Needed: a retainer that keeps a crossed roller bearing in its pocket in a cast aluminium crank. 300 a year.

The bearing is 160 x 220 x 25. Its outer ring sits in the crank, flush with the crank's face; the two rings part at about 190 mm diameter. The inner ring stands still while crank and outer ring swing round it. The crank's face is flat out to 304 mm and has twelve M6 threads, 14 mm deep, evenly spaced on a 276 mm circle.

A fixed motor flange faces the crank. It is 180 mm across for the first 10 mm from the crank's face, then 250 mm. Nothing that turns may touch it. Rod forces tilt the bearing with up to 0.8 kNm. The place is dry and dusty.

The part has to overlap the outer ring, miss the inner one and stay clear of the motor flange. A flat ring does all three, so it is laser-cut from 8 mm S235, tumbled and blackened.

The bore is 204 mm. It covers 8 mm of the outer ring's edge and stays about 7 mm clear of the inner ring. The motor flange's 180 mm step passes through it with 12 mm all round. At 8 mm thick the ring leaves 2 mm to the flange's wide part.

The outside is 298 mm, which leaves 11 mm of metal beyond the screw circle. Twelve 6.6 mm holes take M6 screws, whose heads lie outside the 250 mm flange. Tilt pushes on the ring's inner edge, at about 212 mm diameter, with 4 × 800 / (12 × 0.212) = 1260 N for the worst screw. The ring pries about its outer edge, 43 mm from that push and 11 mm from the screw, so the screw sees 1260 × 43 / 11 = 4.9 kN. An M6 of class 8.8, tightened to about 9 kN, carries that.

The part in build123d (millimetres):

```python
"""Crank ring."""

import math
from collections import namedtuple
from build123d import *

LEAD = 1
PITCH = {3: 0.5, 4: 0.7, 5: 0.8, 6: 1, 8: 1.25, 10: 1.5, 12: 1.75, 16: 2, 20: 2.5, 24: 3}  # ISO 261
CORE = {3: 2.5, 4: 3.3, 5: 4.2, 6: 5, 8: 6.8, 10: 8.5, 12: 10.2, 16: 14, 20: 17.5, 24: 21}
CLEAR = {3: 3.4, 4: 4.5, 5: 5.5, 6: 6.6, 8: 9, 10: 11, 12: 13.5, 16: 17.5, 20: 22, 24: 26}  # ISO 273
UP = (0, 0, 1)
Hub = namedtuple("Hub", "x y r")  # a circle that an outline wraps round
Cut = namedtuple("Cut", "kind d depth at out inner", defaults=(UP, 0))


def polar(r, angle, z=0):
    return Vector(r * math.cos(math.radians(angle)), r * math.sin(math.radians(angle)), z)


def ring(d, count, z=0, first=0):
    return [polar(d / 2, first + 360 * k / count, z) for k in range(count)]


def both(size):
    return -size, size


def spot(frame, *point):
    """A point of a frame, in the frame above it."""
    return (frame * Pos(Vector(*point))).position


def way(frame, *direction):
    return spot(frame, *direction) - frame.position


def toward(point, out=UP):
    """A frame at a point, with z along out."""
    return Plane(origin=Vector(point), z_dir=Vector(out)).location


def outline(nodes, inset=0, waist=0):
    """A face from corners (x, y), rounded corners (x, y, r) and Hubs, counter-clockwise. Hollow curves move in by waist more than the rest."""

    def normals(circles):
        pairs = zip(circles, circles[1:] + circles[:1])
        return [polar(1, math.degrees(math.atan2((d - c).Y, (d - c).X) - math.acos((r - s) / (d - c).length))) for (c, r), (d, s) in pairs]

    circles = [(Vector(n[0], n[1]), n.r if isinstance(n, Hub) else 0) for n in nodes]
    out = normals(circles)
    for k, node in enumerate(nodes):
        if len(node) == 3 and not isinstance(node, Hub):
            r = math.copysign(node[2], out[k - 1].cross(out[k]).Z)
            circles[k] = (circles[k][0] - (out[k - 1] + out[k]) * (r / (1 + out[k - 1].dot(out[k]))), r)
    circles = [(c, r - inset - waist * (r < 0)) for c, r in circles]
    out, edges = normals(circles), []
    for k, (c, r) in enumerate(circles):
        a, b, (d, s) = out[k - 1], out[k], circles[(k + 1) % len(circles)]
        if r:
            edges.append(Edge.make_tangent_arc(c + a * r, Vector(-a.Y, a.X), c + b * r))
        edges.append(Edge.make_line(c + b * r, d + b * s))
    return Face(Wire(edges))


def oblong(x0, x1, y0, y1, r=0):
    return [(x, y, r) if r else (x, y) for x, y in ((x0, y0), (x1, y0), (x1, y1), (x0, y1))]


def turned(nodes, at=Location(), mode=Mode.ADD, arc=360):
    """Revolves a half section of (radius, z) about the frame's z."""
    revolve(at * Rot(90, 0, 0) * outline(nodes), Axis(at.position, way(at, UP)), arc, mode=mode)


def disc(d, z0, z1, bore=0, at=Location(), mode=Mode.ADD):
    turned(oblong(bore / 2, d / 2, z0, z1), at, mode)


def cutter(cut):
    """Half section of what one machined feature removes; z = 0 is the hole's mouth, or the finished face."""
    kind, r, depth = cut.kind, cut.d / 2, cut.depth
    point = lambda radius, z: [(radius, -z), (0, -z - 0.6 * radius)]
    if kind == "tap":
        core = (cut.d - cut.inner if cut.inner else CORE[cut.d]) / 2  # inner is a fine pitch
        return [(0, 1), (r, 1), (r, -depth), (core, -depth), *point(core, depth + 2 * (cut.inner or PITCH[cut.d]))]
    if kind == "ream":
        return [(0, 1), (r, 1), (r, -depth), *point(r - 0.15, depth)]
    if kind == "blind":
        return [(0, 1), (r, 1), *point(r, depth)]
    if kind == "sunk":  # for ISO 10642
        return [(0, 1), (cut.inner / 2 + 1, 1), (r, r - cut.inner / 2), (r, -depth), (0, -depth)]
    if kind == "seat":  # H7, with a lead-in
        return [(0, 0), (r + LEAD, 0), (r, -LEAD), (r, -depth), (0, -depth)]
    if kind in ("face", "spot"):
        return oblong(0, r, 0, depth)
    if kind == "spigot":
        return oblong(cut.inner / 2, r, 0, depth)
    return oblong(0, r, -depth, 1)  # drill, thread: through; pocket, hone: flat floor


def machine(cuts):
    """Takes a table of machined features out of the part. A flat is a milled strip between two points, inner its corners' radius."""
    tools = []
    for cut in cuts:
        if cut.kind == "flat":
            a, b = map(Vector, cut.at)
            tools.append(Plane(a, b - a, cut.out) * Solid.extrude(outline(oblong(0, (b - a).length, *both(cut.d / 2), cut.inner or 10)), (0, 0, cut.depth)))
        else:
            tool = Solid.revolve(Rot(90, 0, 0) * outline(cutter(cut)), 360, Axis.Z)
            tools += [toward(p, cut.out) * tool for p in cut.at]
    add(tools, mode=Mode.SUBTRACT)


lifted = lambda points, z: [Vector(p) + Vector(0, 0, z) for p in points]
CRANK_RING_BOLTS, CRANK_RING_T = ring(276, 12), 8

with BuildPart() as part:
    disc(298, 0, CRANK_RING_T, 204)
    machine([Cut("drill", CLEAR[6], CRANK_RING_T, lifted(CRANK_RING_BOLTS, CRANK_RING_T))])

result = part.part
```
